Wheel brushes on a polishing spindle are clamped between two equal flanges, one on each side. Design that flange.

- Wheel: bore 50.8 mm, width 25.4 mm, solid up to 110 mm across.
- Shaft: 25 mm, with a collar 32 mm across behind the wheel. A key 8 mm wide stands up to 15.5 mm from the axis, from 2 to 38 mm in front of the collar.
- A steel washer, 37 mm across, and an M20 nut press from the front. Wheel and both flanges together must measure 43 to 49 mm, or the nut misses its thread.
- A slipping wheel must not turn the nut.
- Torque 7.5 Nm at most, at 3,000 rpm.
- Abrasive dust and paste; brushes are changed often, by hand.
- Yearly need: 48.

The flange has to centre the wheel, clamp it and pass torque to the key. I turn it from 6061 and broach the keyway. Aluminium is light on the spindle's free end and doesn't rust in the paste.

The disc is 80 mm across and 10 mm thick, with its back tapered to a 4 mm rim. Two discs and the wheel make 45.4 mm, inside the nut's range. A spigot of 50.7 mm enters the wheel's bore by 10 mm. Two of them fill 20 of the 25.4 mm, so they never meet and the faces always clamp.

The keyway is 8.04 mm wide and reaches 15.8 mm from the axis, clear of the key's top. Both flanges turn with the shaft, so nothing drags the nut round. The front one has 12.6 mm of key, of which 8.6 mm lie before its rounded end. If it took all 7.5 Nm, that would be 600 N on 26 mm², or 23 MPa.

CAD program (CadQuery, mm):

```python
"""Brush flange."""

import cadquery as cq

BRUSH_BORE = 50.8
BRUSH_FLANGE = (80, 10)
BRUSH_KEYWAY = (8, 36, 4)

FLANGE_KEYWAY = (BRUSH_KEYWAY[0] + 0.04, 15.8)

d, t = BRUSH_FLANGE
bore_r = 25 / 2
boss_r = (BRUSH_BORE - 0.1) / 2

profile = [
    (bore_r + 0.5, 0),
    (d / 2 - 12, 0),
    (d / 2, t - 4),
    (d / 2, t - 0.5),
    (d / 2 - 0.5, t),
    (boss_r, t),
    (boss_r, t + 10 - 1),
    (boss_r - 1, t + 10),
    (bore_r + 0.5, t + 10),
    (bore_r, t + 10 - 0.5),
    (bore_r, 0.5),
]

keyway = cq.Workplane("XY").box(
    FLANGE_KEYWAY[1], FLANGE_KEYWAY[0], t + 10, centered=(False, True, False)
)

result = (
    cq.Workplane("XZ")
    .polyline(profile)
    .close()
    .revolve(360, (0, 0), (0, 1))
    .cut(keyway)
)
```
